- Covers the open rear bearing of a fly reel's shaft, keeps grit out, and comes off for oiling on the river bank with wet fingers and no tools.
- Datum: the flat outer face of the reel's back, in black anodised aluminium.
- From it rises a nipple 3.6 mm high. The first 1.1 mm is plain, 11.3 mm across; the rest is threaded M12 × 0.5. The bearing opens through its end.
- A flush screw head lies 15.7 mm from the axis, so stay within 26 mm diameter. Height up to 12 mm.
- It carries no load beyond finger torque and the odd knock.
- It should match the reel's bright, uncoated metal edges and stand river water.
- 300 a year.

Bright metal that can be polished again, with no coating to wear off, points to nickel silver. The cap is threaded and knurled on the bar, then domed in a collet and polished.

It is 14.5 mm across and 6.2 mm high, tall enough for thumb and finger, with a knurled edge for wet hands. The bore is 4.6 mm deep over a 3.6 mm nipple. The mouth therefore seats on the reel's back before the nipple touches the bottom, and that contact is what shuts grit out. The 1 mm left over the nipple holds a little oil.

A groove 12.4 mm across and 1.1 mm wide at the bottom of the bore gives the threading tool its run-out and leaves 1.05 mm of wall. The top is domed by 1 mm, and the mouth has a 0.2 mm chamfer.

CAD program (CadQuery, mm):

```python
"""Oil cap. Screws over the rear bearing, finger-tight."""

import cadquery as cq

EDGE = 0.2
M12 = (12, 0.5)
RELIEF_W = 1.1
CAP_D = 14.5
CAP_H = 6.2
CAP_DEPTH = 4.6
CAP_DOME = 1


def domed_head(d, height, rise):
    r = d / 2
    dome_r = (r**2 + rise**2) / (2 * rise)
    mid = (r / 2, height - dome_r + (dome_r**2 - (r / 2) ** 2) ** 0.5)
    return (
        cq.Workplane("XZ")
        .lineTo(r, 0)
        .lineTo(r, height - rise)
        .threePointArc(mid, (0, height))
        .close()
        .revolve(360, (0, 0), (0, 1))
    )


cap = domed_head(CAP_D, CAP_H, CAP_DOME)  # the knurl on its edge is drawn plain
cap = cap.faces("<Z").edges().chamfer(EDGE)
bore = cq.Workplane("XY").circle(M12[0] / 2).extrude(CAP_DEPTH)
relief = (
    cq.Workplane("XY")
    .workplane(offset=CAP_DEPTH - RELIEF_W)
    .circle(M12[0] / 2 + EDGE)
    .extrude(RELIEF_W)
)
cap = cap.cut(bore).cut(relief)

result = cap
```
